- Job: one of two upright side walls, 138 mm apart between mid-planes, that join a robot's torso base to the deck above.
- Datum: the middle of the lower edge, on the wall's mid-plane; X forward, Z up.
- Base at Z = 0 and deck at Z = 149: four M4 screws into each edge at X = ±17 and ±51.
- Battery lugs lie on the front and rear edges, X = ±60: M4 at Z = 45.
- Computer lugs, front edge: M3 at Z = 89 and 133.
- A cross bar inside: two M4 screws from outside at X = 49, Z = 83 and 99.
- Shell screws M3: outer face at (51, 22), (−51, 22) and (−51, 69); front edge Z = 61; rear edge Z = 97.
- Room: battery sides lie 5 mm inboard of the mid-plane.
- Load at the top edge, in a one-armed push: 1.7 kN up or down, 1.7 kN fore and aft, 380 N sideways.
- 200 a year.

Fore-and-aft shear is the load that shapes this wall. An open frame would rack, and a full plate is heavier than it need be. So I mill two triangular windows into a 120 × 149 mm plate and leave a diagonal between them. It is 6.6 mm wide at its narrow end. The 1.7 kN shear puts about 2.4 kN into it, or 52 MPa over 46 mm².

The plate is 7 mm thick, because M4 threads go into its edges and this leaves 1.5 mm beside them. It clears the batteries by 1.5 mm. The lower band is 12 mm high for threads drilled 9.4 mm deep.

The upright rails are 16 mm wide. With the top and bottom edges held, the side force bends them across their thin way: 380 × 0.0525 = 20 N m at the lowest shell screws, or 94 MPa across the holes of both. 7075-T6 leaves a wide margin there.

All holes across the plate go right through, so one piece serves both sides, shifted across. It is anodised.

The part in CadQuery (millimetres):

```python
"""Torso flank. Drawn for the left, in the torso's coordinates: the brief's datum lies at X = 0, Y = 69, Z = 63.
The right one is the same piece, shifted across."""

import math
import cadquery as cq

X, Z = (1, 0, 0), (0, 0, 1)


def back(way):
    return tuple(-v for v in way)


PITCH = {2: 0.4, 2.5: 0.45, 3: 0.5, 4: 0.7, 5: 0.8, 6: 1, 8: 1.25}
CLEARANCE = {2: 2.4, 2.5: 2.9, 3: 3.4, 4: 4.5, 5: 5.5, 6: 6.6, 8: 8.4}
POINT = 0.18


def tap(at, way, m, grip):
    """A blind thread for a screw that goes in by grip: tap and drill each run on by a pitch and a half or more."""
    run_out = math.ceil(16 * PITCH[m]) / 10
    thread, depth = grip + run_out, grip + 2 * run_out
    r, core = m / 2, (m - PITCH[m]) / 2
    cutter = (
        cq.Workplane("XZ")
        .polyline([(0, -1), (r, -1), (r, thread), (core, thread), (core, depth), (0, depth + 2 * POINT * core)])
        .close()
        .revolve(360, (0, 0), (0, 1))
    )
    return cutter.val().moved(cq.Plane(origin=at, normal=way).location)  # way points into the metal


DECK = 7
MID_DECK_Z = 212
TORSO_BASE_Z = 55
FIX_FLOOR = 1.5
FIX_SCREW = 6
TORSO_HALF, FLANK_Y, RAIL_X = 60, 65.5, 51
CHEST_FIX = [(RAIL_X, 85), (-RAIL_X, 85), (-RAIL_X, 132)]
CHEST_FIX_Z = 124
DOOR_FIX_Z = 160

FLANK_SCREWS = (-51, -17, 17, 51)
PACK_EAR_Z = 108
COMPUTER_EAR_Z = (152, 196)
BAR = (45, 53)
BAR_SCREWS = (146, 162)

y, z0 = FLANK_Y + DECK / 2, TORSO_BASE_Z + 8
flank = (
    cq.Workplane("XZ", origin=(0, FLANK_Y, 0))
    .moveTo(0, (z0 + MID_DECK_Z) / 2)
    .rect(2 * TORSO_HALF, MID_DECK_Z - z0)
    .extrude(-DECK)
    .polyline([(-36, z0 + 20), (36, z0 + 20), (36, z0 + 92)])
    .close()
    .offset2D(8)
    .cutBlind(-DECK)
    .polyline([(-36, z0 + 52), (36, z0 + 128), (-36, z0 + 128)])
    .close()
    .offset2D(8)
    .cutBlind(-DECK)
    .pushPoints([(sum(BAR) / 2, z) for z in BAR_SCREWS])
    .circle(CLEARANCE[4] / 2)
    .cutBlind(-DECK)
    .pushPoints(CHEST_FIX)
    .circle(3 / 2)
    .cutBlind(-DECK)
)

holes = [tap((x, y, z), way, 4, 7) for x in FLANK_SCREWS for z, way in ((z0, Z), (MID_DECK_Z, back(Z)))]
holes += [tap((way * TORSO_HALF, y, PACK_EAR_Z), (-way, 0, 0), 4, 6) for way in (1, -1)]
holes += [tap((TORSO_HALF, y, z), back(X), 3, 5) for z in COMPUTER_EAR_Z]
holes += [
    tap((TORSO_HALF, y, CHEST_FIX_Z), back(X), 3, FIX_SCREW - FIX_FLOOR),
    tap((-TORSO_HALF, y, DOOR_FIX_Z), X, 3, FIX_SCREW - FIX_FLOOR),
]
for hole in holes:
    flank = flank.cut(cq.Workplane(obj=hole))

result = flank
```
